Under the deck of a machine platform, something has to take the six M20 screws that hold down a column with a robot arm on it. The place is a bay 470 mm deep and 610 mm wide, closed on all four sides by steel box beams 140 mm high, with the deck plate directly above. From the bay's front left corner the screws stand 300 and 420 mm back, at 55, 305 and 555 mm across. The overhanging arm pulls on a rear screw with up to 10 kN, and the load reverses as the arm moves. Nobody can reach underneath once the platform stands on the floor. Yearly need: 12.

Since nobody can hold a nut from below, the screws need threads in the pad itself. It is a flame-cut plate of S235, 30 mm thick, with six M20 threads right through. That gives 1.5 diameters of engagement, which suits mild steel.

The plate fills the bay but for a gap of 1.5 mm at each edge, so it can be welded to all four beams. The pull then goes straight into them, and the thin deck above only spreads the pressure under the column's foot. The rear screws stand 50 mm from the rear beam, which keeps the bending in the plate small. A plate of the bay's full 470 x 610 mm would have no play, and a flame-cut edge is not true enough to drop between four welded beams without it. So the plate is 467 x 607 mm, and the welds bridge the gap. Its four corners are cut off, 10 mm at 45 degrees, to clear the fillet welds where the beams meet.

The through threads let drilling chips fall out. There are no pockets or ribs: a plain plate is one cut and six tapped holes.

The part in FreeCAD (millimetres):

```python
"""Anchor pad. A piece that is cut from sheet or plate. x runs back from the bay's front edge, y across from the middle of that edge, and z up from the pad's underside."""

import FreeCAD as App
import Part
from FreeCAD import Vector

COLUMN_WIDE = 610
FOOT_LENGTH = 470
COLUMN_ANCHORS = [(x, y) for x in (300, 420) for y in (-250, 0, 250)]
PAD_GAP, PAD_CORNER = 1.5, 10  # play to each beam, which the welds bridge; what is cut off each corner, for the welds where the beams meet


def anchor_pad_plan():
    """The bay under the column's foot, less the gap, with its corners cut off at 45 degrees."""
    front, rear, half, c = PAD_GAP, FOOT_LENGTH - PAD_GAP, COLUMN_WIDE / 2 - PAD_GAP, PAD_CORNER
    corners = [(front + c, -half), (rear - c, -half), (rear, c - half), (rear, half - c), (rear - c, half), (front + c, half), (front, half - c), (front, c - half)]
    points = [Vector(x, y, 0) for x, y in corners]
    return Part.Face(Part.makePolygon(points + points[:1]))


ANCHOR_PAD = 30


def anchor_pad_cuts():
    return [Part.makeCylinder(20 / 2, ANCHOR_PAD + 2, Vector(x, y, -1)) for x, y in COLUMN_ANCHORS]


sketch = anchor_pad_plan()
thick = ANCHOR_PAD
cuts = anchor_pad_cuts()

sheet = sketch.extrude(Vector(0, 0, thick))
result = sheet.cut(cuts)
Part.show(result)
```
